A shaft holder is screwed to a robot's flange by this plate, from which two bars rise. The flange's face is z = 0 and its centre the origin.

- The face is 63 mm across. It has four blind M6 threads, 10 mm deep, on a 50 mm circle at 45°, 135°, 225° and 315°, and a 6 mm pin hole on that circle at 0°.
- The screws are M6 × 16 with washers 12 mm across and 1.6 thick.
- A dowel for the pin hole, and a centring spigot with a 12.04 mm stub, are pressed into the plate.
- Two flat bars, 15 × 8 mm, stand upright at x = +42 and −42, with their 15 mm side along x. They are welded on and need to be held square while that is done.
- Each bar brings up to 3 N m at rest and 15 N m in a hard stop.
- Yearly need: 3,000.

The screws set the thickness. Through 6 mm of plate and a washer, an M6 × 16 enters the flange by 8.4 mm, safely short of the 10 mm bottom.

They set the width as well: the washers reach 17.7 + 6 = 23.7 mm from the centre line, so I make the plate 48 mm wide. The length follows from the bars. Each stands in a slot of 15.3 × 8.3 mm, which places it but doesn't hold it square: even over the full 6 mm of plate, the 0.3 mm of play lets it lean by about 3°, or 5 mm in every 100 mm of height. A simple jig must therefore clamp both bars square to the plate until they are welded. At 106 mm long the plate keeps 3.3 mm of steel outside each slot. The slots begin 34.3 mm from the centre, clear of the 63 mm face, so weld metal that comes through can't lift the plate off its seat.

The dowel's hole is 5.98 mm, for a press fit. All of this is one laser-cut outline in 42CrMo4, with 6 mm corners; the accurate holes are finished afterwards. This steel has to be preheated for welding.

The part in OpenSCAD (millimetres):

```openscad
// Tool plate.

$fn = 96;
eps = 0.01;

CLEAR = [[2, 2.2], [2.5, 2.7], [3, 3.4], [4, 4.5], [5, 5.5], [6, 6.6], [8, 9], [10, 11]];
PRESS = 0.02;
ISO_PCD = 50;
ISO_M = 6;
ISO_PIN = 6;
ISO_SCREWS_AT = [45, 135, 225, 315];
TOOL_SPIGOT_STUB = 12;
PLATE_L = 106;
PLATE_W = 48;
PLATE_T = 6;
PLATE_R = 6;
BAR_W = 15;
BAR_T = 8;
BAR_AT = 42;


module polar(pcd, angles) {
    for (a = angles)
        rotate(a) translate([pcd / 2, 0, 0]) children();
}

module rounded_plate(l, w, t, r) {
    linear_extrude(t)
        offset(r = r)
            square([l - 2 * r, w - 2 * r], center = true);
}

module hole(d) {
    translate([0, 0, -eps])
        cylinder(d = d, h = PLATE_T + 2 * eps);
}

module plate() {
    difference() {
        rounded_plate(PLATE_L, PLATE_W, PLATE_T, PLATE_R);
        polar(ISO_PCD, ISO_SCREWS_AT)
            hole(lookup(ISO_M, CLEAR));
        translate([ISO_PCD / 2, 0, 0])
            hole(ISO_PIN - PRESS);
        hole(TOOL_SPIGOT_STUB);
        for (x = [-BAR_AT, BAR_AT])  // mortises of the bars
            translate([x, 0, PLATE_T / 2])
                cube([BAR_W + 0.3, BAR_T + 0.3, PLATE_T + 2 * eps], center = true);
    }
}

plate();
```
